This tube carries boiling R-134a through the finned cooling coil of a freezer.

- Datum: x from the cabinet's middle, y back from its front, z from the floor.
- Liquid enters at x = -240, z = 1,304, and vapour leaves at x = 240, z = 1,456. Both ends point backwards and stop at y = 502. Crimp connectors for 6 mm tube cover the last 10 mm, and the crimping tool needs free space round them.
- 46 aluminium fins stand between x = ±180, y = 467 to 543 and z = 1,295 to 1,465; behind y = 507 their hooks for the heater's lowest pass reach down to z = 1,285. Their slots follow the tube and are brazed to it.
- A 6 mm heater rod snaps into the fins' front edges between the passes.
- Room: x = ±264, y = 460 to 545.
- It frosts and is thawed up to three times a day. Test pressure is 16 bar.
- 100,000 a year.

Brazing to aluminium fins calls for the same metal, so I take 3003-H14 tube, 6 × 0.75 mm, bent from one length of about 2.45 m. A single length leaves no joint inside the frosted coil. At 16 bar the wall sees about 1.6 × 4.5 / 1.5 = 5 MPa.

- **Passes:** five, 38 mm apart, from z = 1,304 to 1,456. An odd number brings inlet and outlet out on opposite sides, as the connections ask. The pitch leaves 32 mm between tubes, where the 6 mm heater fits.
- **Bends:** all have a radius of 19 mm, half the pitch, so one bending tool does the whole part and each return is a half circle.
- **Tails:** each end loops forward to y = 465 and turns back beside the fins. That puts the joints at x = ±240, some 60 mm outside the fins, where the tool can reach. A straight 18 mm at each end takes the connector.

The model, in FreeCAD:

```python
"""Evaporator tube."""

import FreeCAD as App
import Part
from FreeCAD import Vector

EVAP_Y = 512
EVAP_Z = 1380
EVAP_X = 221
EVAP_D = 6
EVAP_PITCH = 38
EVAP_WALL = 0.75
BEND_R = EVAP_PITCH / 2
PASSES = 5
STUB_X = 240
TAIL_Y = 465
JOINT_Y = 503
EVAP_ZS = [EVAP_Z + EVAP_PITCH * (k - PASSES // 2) for k in range(PASSES)]


def tangent_arc(start, tangent, end):
    """An arc from start to end that leaves start along the tangent."""
    chord = end - start
    along = Vector(chord).normalize()
    to_middle = Vector(tangent).normalize() + along
    middle = start + to_middle * (chord.Length / 2 / to_middle.dot(along))
    return Part.Arc(start, middle, end).toShape()


def path(points):
    """Straights between each pair of points, with a tangent arc from each straight to the next."""
    points = [Vector(*p) for p in points]
    straights = list(zip(points[::2], points[1::2]))
    edges = [Part.makeLine(*straights[0])]
    for (start, end), following in zip(straights, straights[1:]):
        edges.append(tangent_arc(end, end - start, following[0]))
        edges.append(Part.makeLine(*following))
    return Part.Wire(edges)


def tail(side, z):
    """The ends of the two straights of a tail, from the serpentine out to the joint."""
    inner, outer = side * (STUB_X - EVAP_PITCH), side * STUB_X
    return [
        (inner, EVAP_Y - BEND_R, z),
        (inner, TAIL_Y + BEND_R, z),
        (outer, TAIL_Y + BEND_R, z),
        (outer, JOINT_Y - 1, z),
    ]


def serpentine():
    """The ends of the straight passes; the first and last stop short for the bends to the tails."""
    x = EVAP_X - BEND_R
    points = [(side * (-1) ** k * x, EVAP_Y, z) for k, z in enumerate(EVAP_ZS) for side in (-1, 1)]
    x_tail = STUB_X - EVAP_PITCH - BEND_R
    points[0] = (-x_tail, EVAP_Y, EVAP_ZS[0])
    points[-1] = (x_tail, EVAP_Y, EVAP_ZS[-1])
    return points


EVAP_PATH = [*tail(-1, EVAP_ZS[0])[::-1], *serpentine(), *tail(1, EVAP_ZS[-1])]


def rod(radius):
    """A solid round rod along the whole path."""
    profile = Part.Wire(Part.makeCircle(radius, Vector(*EVAP_PATH[0]), Vector(0, -1, 0)))
    return path(EVAP_PATH).makePipeShell([profile], True, False)


result = rod(EVAP_D / 2).cut(rod(EVAP_D / 2 - EVAP_WALL))
Part.show(result)
```
